Design the pinion that drives a servo's output wheel, together with its means of turning. Datum: underside of the output wheel's teeth, z up along the pinion's axis.

- Output wheel: 41 teeth, module 0.4, 20°, shift -0.4, 10.6 mm away, z = 0 to 4, hardened to 50 HRC. Tooth force 132 N at stall.
- Two fixed bronze bushes, bore 2.0 mm: one faces up at z = -3.2 and is 1.65 mm deep; the other faces down at z = 6.75, 1.65 mm deep with 0.2 mm of free depth behind. They carry 76 and 110 N.
- A separate gear, bore 2.0 mm, runs free on the same axis from z = -3.2 to -0.05. Its upper bore edge has a 0.25 mm chamfer.
- A wheel 2.2 mm thick, from z = 4.3, must be fixed to the pinion and pass 0.34 N m. Its hole will be made to suit.
- Our shop cannot hone hardened 2 mm bores.
- 50,000 a year, greased.

With no honed bore available, the pinion can't turn on a pin, so pinion and shaft are one piece. It is turned and hobbed from 16MnCr5, case-hardened to 58 HRC, and its journals are ground to 1.985 mm.

The centres give 2 × 10.6 / 0.4 - 41 = 12 teeth. So few would be undercut, and a shift of +0.4 cures that while matching the wheel.

Below the teeth a 4.75 mm stem passes through the free gear into the lower bush. With 76 N about 4 mm from the shoulder, it bends at roughly 400 MPa, so its root has the full 0.25 mm fillet that the gear's chamfer allows. The upper journal is 1.8 mm long and can use its bush's whole depth.

The top 2.3 mm of the teeth is turned down to 5.42 mm. These stubs press into a toothed hole in the wheel and carry the torque by shape, and the step beneath them sets the wheel's height.

The model, in CadQuery:

```python
"""Pinion 3."""

import math
import cadquery as cq

SLIP, END_PLAY = 0.05, 0.15  # the stem stops twice SLIP short of the lower bush's end; END_PLAY is the gap from the teeth to the upper bush


class Gear:
    def __init__(self, module, teeth, shift, thinning):
        self.module, self.teeth, self.shift, self.thinning = module, teeth, shift, thinning


PRESSURE_ANGLE = 20
PINION_3 = Gear(0.4, 12, 0.4, 0.015)


def tip_d(gear):
    return gear.module * (gear.teeth + 2 + 2 * gear.shift)


def root_d(gear):
    return gear.module * (gear.teeth - 2.5 + 2 * gear.shift)


BORE_D = 2
JOURNAL_D, JOURNAL_CHAMFER, JOURNAL_R, STEM_R = BORE_D - 0.015, 0.15, 0.15, 0.25
BUSH_L = 1.65
DECK_BUSH_Z = 25.5  # the lower bush's face, on which the free gear lies; _Z heights count from the servo's base, 28.7 below the pinion's own z = 0
LARGE_STUB_D = 5.4
STUB_PRESS = 0.02
STUB_PROUD = 0.1
STUB_CHAMFER = 0.1
WHEEL_1_T, WHEEL_2_T, WHEEL_3_T, OUTPUT_WHEEL_T, WHEEL_GAP = 1, 1.5, 2.2, 4, 0.3
WHEEL_1_Z = DECK_BUSH_Z + STUB_PROUD
WHEEL_2_Z = WHEEL_1_Z + WHEEL_1_T + WHEEL_GAP
PINION_3_Z = WHEEL_2_Z + WHEEL_2_T + WHEEL_GAP
WHEEL_3_Z = PINION_3_Z + OUTPUT_WHEEL_T + WHEEL_GAP
PINION_TOP = WHEEL_3_Z + WHEEL_3_T + STUB_PROUD
PINION_3_L = PINION_TOP - PINION_3_Z
STUB_3_L = WHEEL_3_T + STUB_PROUD
TOP_JOURNAL_3_L, STEM_L = END_PLAY + BUSH_L, PINION_3_Z - DECK_BUSH_Z + BUSH_L - 2 * SLIP


def teeth(gear):
    """Outline of an involute gear with a tooth on +X."""
    pressure = math.radians(PRESSURE_ANGLE)
    pitch_r, root_r, tip_r = gear.module * gear.teeth / 2, root_d(gear) / 2, tip_d(gear) / 2
    base_r = pitch_r * math.cos(pressure)
    thickness = gear.module * (math.pi / 2 + 2 * gear.shift * math.tan(pressure)) - gear.thinning
    foot_r = max(base_r, root_r)
    middle_r = (foot_r + tip_r) / 2

    def flank(r, side, k):
        roll = math.acos(min(base_r / r, 1))
        half = thickness / 2 / pitch_r + math.tan(pressure) - pressure - math.tan(roll) + roll
        return polar(r, k * 360 / gear.teeth + side * math.degrees(half))

    outline = cq.Workplane("XY").moveTo(*flank(root_r, -1, 0))
    for k in range(gear.teeth):
        if root_r < foot_r:
            outline = outline.lineTo(*flank(foot_r, -1, k))
        outline = (
            outline.threePointArc(flank(middle_r, -1, k), flank(tip_r, -1, k))
            .threePointArc(polar(tip_r, k * 360 / gear.teeth), flank(tip_r, 1, k))
            .threePointArc(flank(middle_r, 1, k), flank(foot_r, 1, k))
        )
        if root_r < foot_r:
            outline = outline.lineTo(*flank(root_r, 1, k))
        outline = outline.threePointArc(polar(root_r, (k + 0.5) * 360 / gear.teeth), flank(root_r, -1, k + 1))
    return outline.close()


def polar(r, degrees):
    return r * math.cos(math.radians(degrees)), r * math.sin(math.radians(degrees))


def pinion(gear, length, stub_d, shoulder, end):
    """A pinion's teeth, turned down to stubs from the height shoulder to the height end, with a lead-in there."""
    r, nose = (stub_d + STUB_PRESS) / 2, math.copysign(STUB_CHAMFER, end - shoulder)
    turning = (
        cq.Workplane("XZ")
        .polyline([(r, shoulder), (r, end - nose), (r - 2 * STUB_CHAMFER, end + nose), (tip_d(gear), end + nose), (tip_d(gear), shoulder)])
        .close()
        .revolve(360, (0, 0, 0), (0, 1, 0))
    )
    return teeth(gear).extrude(length).cut(turning)


def journal(root, end, radius):
    """A journal between two heights, with a fillet at its root and a chamfer at its end."""
    r, way = JOURNAL_D / 2, math.copysign(1, end - root)
    return (
        cq.Workplane("XZ")
        .moveTo(r + radius, root)
        .lineTo(0, root)
        .lineTo(0, end)
        .lineTo(r - JOURNAL_CHAMFER, end)
        .lineTo(r, end - way * JOURNAL_CHAMFER)
        .lineTo(r, root + way * radius)
        .tangentArcPoint((r + radius, root), relative=False)
        .close()
        .revolve(360, (0, 0, 0), (0, 1, 0))
    )


result = (
    pinion(PINION_3, PINION_3_L, LARGE_STUB_D, PINION_3_L - STUB_3_L, PINION_3_L)
    .union(journal(0, -STEM_L, STEM_R))
    .union(journal(PINION_3_L, PINION_3_L + TOP_JOURNAL_3_L, JOURNAL_R))
)
```
